A small wireless module rides in its own box on the back of a toy robot arm. This lid closes the box and carries the module. Datum: the middle of the joint with the case; x across, y up, z outward from the case.

- The case's rim is 39.8 × 24 mm with corners of 8 mm radius.
- Inside the case two tubes end at the joint, at x ±15.4, y −1. Each has a socket 4.6 mm wide and 0.8 mm deep, and a 2.4 mm way through from the other side, whose far seat lies 2 mm from the joint.
- The module is 19.6 × 15 × 1.8 mm, weighs 1.5 g and is taped down. Its lead leaves through the case.
- Radio waves must pass.
- Dry indoor use; it should survive a drop from a desk and open for repair.
- 10,000 a year.

Radio waves rule out metal, and the lid has no load but knocks, so it is a plain ABS tray, 6.5 mm deep with 1.5 mm walls. Everything draws in one direction: two mould plates, no slides.

The outline follows the case's rim, and the outer edge is rounded by 0.9 mm. Inside, 5 mm of depth takes the 1.8 mm module flat on the floor with 3.2 mm over it for the lead.

Two 4.5 mm posts stand at x ±15.4, more than 3 mm from the module's ends. They reach 0.8 mm past the joint into the case's sockets, so they line up the halves and keep sideways knocks off the screws. For that the posts must touch first, and a 2.2 mm screw has only 0.10 mm on each side in its 2.4 mm way. With 4.5 mm at the floor, the draft would leave a post 4.38 mm thick at the joint, with 0.11 mm of play on each side. So the posts are 4.6 mm thick at the floor and 4.5 mm at the joint, which leaves them 0.05 mm. Each has a 1.7 mm pilot, 5 mm deep from the joint. A 2.2 × 6.5 mm tapping screw from the case's side reaches 4.5 mm into it and leaves the outer face unbroken.

The part in build123d (millimetres):

```python
"""Radio lid."""

import math
from dataclasses import dataclass
from functools import cache
from build123d import *

X = Vector(1, 0, 0)
Z = Vector(0, 0, 1)
PITCH = 8
BEAM_W = 7.4
HOLE = 4.9
CBORE = 6.2
SEAT = 3.2  # from a hole's middle to the floor of its counterbores
DRAFT = 0.6
SHUT_OFF = 3
LEAN = math.tan(math.radians(DRAFT))
COLLAR_D = 5.9
PIN_FLOAT = CBORE - COLLAR_D  # a pin's travel in a slot, which takes up the difference in shrinkage between a case or wheel and the kit's grid
LIP_D = 5.5
WALL = 1.5
BOSS = 8.2
CASE_EDGE = 0.9
WELL_TUBE, WELL_D, SCREW_PASS, SCREW_SEAT = 7, 4.8, 2.4, 2  # for ST2.2 screws
POST_D, PILOT_D, SPIGOT = 4.4, 1.7, 0.8
BLIND_DEEP, BLIND_FLOOR = 4.2, 1.3  # of a blind pin hole, from its middle


@dataclass(frozen=True)
class Shell:
    """Half of a case. Its seam lies on z = 0 and its floor on the side `side`; depths count from the seam."""
    side: int
    steps: tuple  # (outline, corner radius, depth)
    side_holes: tuple = ()  # (x, y of the hole's middle, depth, the way it faces)
    floor_holes: tuple = ()  # (x, y, depth of the hole's middle)
    slots: tuple = ()  # those of the floor's holes that are slots: ((x, y), the way it runs)
    wells: tuple = ()  # screws go down these
    posts: tuple = ()  # and into these
    notches: tuple = ()  # in the rim: (x, y, size in x, size in y, depth)
    ties: tuple = ()  # ribs from the floor: (x, y, size in x, size in y, depth of the top)
    pockets: tuple = ()  # from outside the floor: (x, y, size in x, size in y, depth of the pocket's bottom)
    blind: bool = False  # the floor's holes have a bottom, and all are a pin's length deep


def corners(x0, x1, y0, y1):
    return (x0, y0), (x1, y0), (x1, y1), (x0, y1)


RADIO_OUTLINE = corners(-19.9, 19.9, -12, 12)
RADIO_SCREWS = ((-15.4, -1), (15.4, -1))
RADIO_LID = Shell(1, ((RADIO_OUTLINE, 8, 6.5),), posts=RADIO_SCREWS)


def aim(at, way, across=None):
    """A place whose z points along `way`, and whose x along `across`."""
    way = Vector(way)
    return Plane(at, x_dir=across or (X if abs(way.Z) > 0.9 else Z), z_dir=way).location


def turned(*profile):
    with BuildPart() as part:
        with BuildSketch(Plane.XZ):
            Polygon(*profile, align=None)
        revolve(axis=Axis.Z)
    return part.part


def drafted(sketch, z0, z1, angle=DRAFT):
    """The sketch drawn from z0 to z1, narrowing by the draft."""
    start = Plane((0, 0, z0), z_dir=Z * (z1 - z0))
    with BuildPart() as part:
        for face in sketch.faces():
            prism = extrude(Pos(0, 0, z0) * face, amount=abs(z1 - z0), dir=start.z_dir, mode=Mode.PRIVATE).solid()
            add(prism.draft(prism.faces().filter_by(Plane.XY, reverse=True), start, angle))
    return part.part


def outline(points, radius=0, inset=0):
    """Through points that run anticlockwise; the radius rounds the outer corners."""
    ring = [Vector(p) for p in points]
    outer = [b for a, b, c in zip(ring[-1:] + ring, ring, ring[1:] + ring) if (b - a).cross(c - b).Z > 0]
    with BuildSketch() as sketch:
        Polygon(*points, align=None)
        if radius:
            fillet([v for v in sketch.vertices() if Vector(v) in outer], radius)
        if inset:
            offset(amount=-inset, kind=Kind.INTERSECTION)
    return sketch.sketch


def disc(d, at=(0, 0)):
    with BuildSketch() as sketch:
        with Locations(at):
            Circle(d / 2)
    return sketch.sketch


def oblong(x, y, size_x, size_y):
    return outline(corners(x - size_x / 2, x + size_x / 2, y - size_y / 2, y + size_y / 2))


@cache
def side_hole(lead=PITCH, end=SEAT + 0.3):
    """A pin hole that one core pin forms from +z."""
    return turned((0, -end), (HOLE / 2 - 0.02, -end), (HOLE / 2 - 0.02 + (SEAT + end) * LEAN, SEAT), (CBORE / 2, SEAT), (CBORE / 2 + lead * LEAN, lead), (0, lead))


@cache
def side_slot(lead=PITCH, end=SEAT + 0.3):
    """A side hole whose bore is drawn out along x, inside its round counterbore."""
    with BuildSketch() as slot:
        SlotCenterToCenter(PIN_FLOAT, HOLE - 0.04)
    with BuildPart() as part:
        add(drafted(slot.sketch, -end, SEAT, -DRAFT))
        add(turned((0, SEAT), (CBORE / 2, SEAT), (CBORE / 2 + lead * LEAN, lead), (0, lead)))
    return part.part


def shell_depth(s):
    return max(depth for *_, depth in s.steps)


def shell_outside(s):
    with BuildPart() as part:
        for points, radius, depth in s.steps:
            step = drafted(outline(points, radius), 0, depth * s.side)
            add(step.solid().fillet(CASE_EDGE, step.faces().sort_by(Axis.Z)[-1 if s.side > 0 else 0].edges()))
    return part.part


def shell_room(s, inset=WALL):
    return [drafted(outline(points, radius, inset), 0, (depth - inset) * s.side) for points, radius, depth in s.steps]


def shell_side_holes(s, lead=PITCH):
    return [(aim((x, y, depth * s.side), way, way.cross(Z)) * side_hole(lead, BLIND_DEEP if s.blind else SEAT + 0.3), way) for x, y, depth, way in s.side_holes]


def shell_notches(s):
    flare = 2 * math.tan(math.radians(SHUT_OFF))
    return [drafted(oblong(x, y, size_x + flare * depth, size_y + flare * depth), 0, depth * s.side, SHUT_OFF) for x, y, size_x, size_y, depth in s.notches]


def shell_reliefs(s):
    """Grooves in the walls of a shallow shell, which clear the lips of the pins."""
    wide = LIP_D + 0.2 + 2 * LEAN * shell_depth(s)
    lips = [(Vector(x, y) - way * (SEAT + 0.4), (0.8, wide) if abs(way.X) else (wide, 0.8), depth + LIP_D / 2) for x, y, depth, way in s.side_holes]
    return [*(drafted(disc(wide - 0.2, (x, y)), 0, (depth - SEAT) * s.side) for x, y, depth in s.floor_holes),
            *(drafted(oblong(at.X, at.Y, *size), 0, min(depth, shell_depth(s) - 0.9) * s.side) for at, size, depth in lips)] if shell_depth(s) < 3 * PITCH else []


def shell_sinkings(s):
    """All that is sunk into the floor from outside."""
    out = (shell_depth(s) + 3) * s.side
    deep_posts = s.posts if shell_depth(s) > 2 * PITCH else ()
    slots, end = dict(s.slots), BLIND_DEEP if s.blind else SEAT + 0.1
    return [*(aim((x, y, depth * s.side), Z * s.side, slots.get((x, y))) * (side_slot if (x, y) in slots else side_hole)(end=end) for x, y, depth in s.floor_holes),
            *(drafted(disc(WELL_D + 2 * LEAN * abs(out), at), out, SCREW_SEAT * s.side) for at in s.wells),
            *(drafted(disc(WELL_D + 2 * LEAN * abs(out), at), out, 6.5 * s.side) for at in deep_posts),
            *(drafted(oblong(*size), out, depth * s.side) for *size, depth in s.pockets)]


def shell(s, *extras):
    """A drafted tray with bosses for its pin holes and screws; extras are its own ribs and posts."""
    floor, side = shell_depth(s), s.side
    deep = floor > 2 * PITCH
    with BuildPart() as inside:
        add(shell_room(s, WALL / 2))
    with BuildPart() as bosses:
        for x, y, depth, way in s.side_holes:
            middle, long, wide = Vector(x, y) + way * (PITCH / 2 - SEAT) / 2, PITCH / 2 + SEAT, BOSS + 2 * LEAN * (floor - depth)
            add(drafted(oblong(middle.X, middle.Y, *((long, wide) if abs(way.X) else (wide, long))), floor * side, (depth - BEAM_W / 2) * side))
        for *size, depth in s.ties:
            add(drafted(oblong(*size), floor * side, depth * side))
        for x, y, depth in s.floor_holes:
            add(drafted(disc(BOSS, (x, y)), floor * side, (depth - (BLIND_DEEP + BLIND_FLOOR if s.blind else SEAT)) * side))
    with BuildPart() as part:
        add(shell_outside(s))
        add([*shell_room(s), *shell_reliefs(s)], mode=Mode.SUBTRACT)
        add([*extras, *(boss & inside.part for boss in bosses.solids())])
        for at in (*s.wells, *s.posts * deep):
            add(drafted(disc(WELL_TUBE + 2 * LEAN * floor, at), (floor - WALL / 2) * side, 0))
        for at in s.posts:
            root = 1 if deep else s.steps[0][2] - WALL / 2
            add(drafted(disc(POST_D + 0.1 + 2 * LEAN * root, at), root * side, -SPIGOT * side))  # full width at the seam: it touches its socket before the screw touches its way
        add([*shell_sinkings(s), *shell_notches(s), *(hole for hole, _ in shell_side_holes(s))], mode=Mode.SUBTRACT)
        for x, y in s.wells:
            with Locations((x, y, 0)):
                Cylinder(POST_D / 2 + 0.1, 2 * SPIGOT, mode=Mode.SUBTRACT)
                Cylinder(SCREW_PASS / 2, 4 * SCREW_SEAT, mode=Mode.SUBTRACT)
        for x, y in s.posts:
            with Locations((x, y, 0)):
                Cylinder(PILOT_D / 2, 2 * 5, mode=Mode.SUBTRACT)
    return part.part


result = shell(RADIO_LID)
```
